A round cable connector must stand clear above a flat aluminium cover, because a battery socket 13.5 mm high, with an 18 mm collar, is only 29.5 mm from its axis. This part lifts it. Datum: connector axis and cover surface.

- Connector flange underside to be 22 to 28 mm above the cover, including a 0.8 mm squeezed gasket on top of this part.
- Flange 38.1 mm square; four M3 screws on a 29.4 mm square pass through into the cover.
- Connector rear body 28.6 mm in diameter; cover port 29.5 mm. Seventeen wires of 1.3 mm pass through.
- Stay within 20 mm of the axis on the socket's side.
- Cable pull 100 N, 22.5 mm above the flange underside.
- Bonds electrically to the cover; keeps coolant out at the cover joint. -25 to 60 °C.
- 400 a year.

Because it must bond to the cover, the spacer is metal: 6061-T6, milled, with the face on the cover left bare. A plastic one could not bond. The connector's own earth does not run through the spacer, as the gasket on top insulates the two: the four screws carry it into the cover's threads.

It is 25 mm high, which puts the flange at 25.8 mm. The outline repeats the 38.1 mm flange, leaving 29.5 - 9 - 19.05 = 1.45 mm to an 18 mm socket collar. The 29.5 mm bore continues the cover's port, and four 3.4 mm holes clear the screws.

A flat gasket underneath would insulate the joint. An O-ring 32 × 1.5 sits in a counterbore instead, 35 mm wide and 1.15 deep, and is squeezed 0.35 mm, or 23%, while metal meets metal around it. That counterbore leaves 1.55 mm to the sides and 1.6 mm to the screw holes.

Cable pull tips the stack with 100 × 48.3 = 4.8 N m, about 70 N on each far screw, which M3 carries easily.

The part in OpenSCAD (millimetres):

```openscad
// Spacer.

$fn = 96;

M3_CLEAR = 3.4;
SPACER = 25;
SPACER_CORNER = 2;
PORT = 29.5;
SPACER_GLAND = 35;
SPACER_GLAND_DEPTH = 1.15;
FLANGE = 38.1;
FLANGE_PITCH = 29.4;

eps = 0.01;

module corners(length, width) {
    for (i = [-1, 1], j = [-1, 1])
        translate([i * length / 2, j * width / 2])
            children();
}

module flange_outline(corner, bore) {
    difference() {
        offset(r = corner)
            square(FLANGE - 2 * corner, center = true);
        circle(d = bore);
        corners(FLANGE_PITCH, FLANGE_PITCH)
            circle(d = M3_CLEAR);
    }
}

module spacer() {
    difference() {
        linear_extrude(SPACER)
            flange_outline(SPACER_CORNER, PORT);
        translate([0, 0, -eps])
            cylinder(d = SPACER_GLAND, h = SPACER_GLAND_DEPTH + eps);
    }
}

spacer();
```
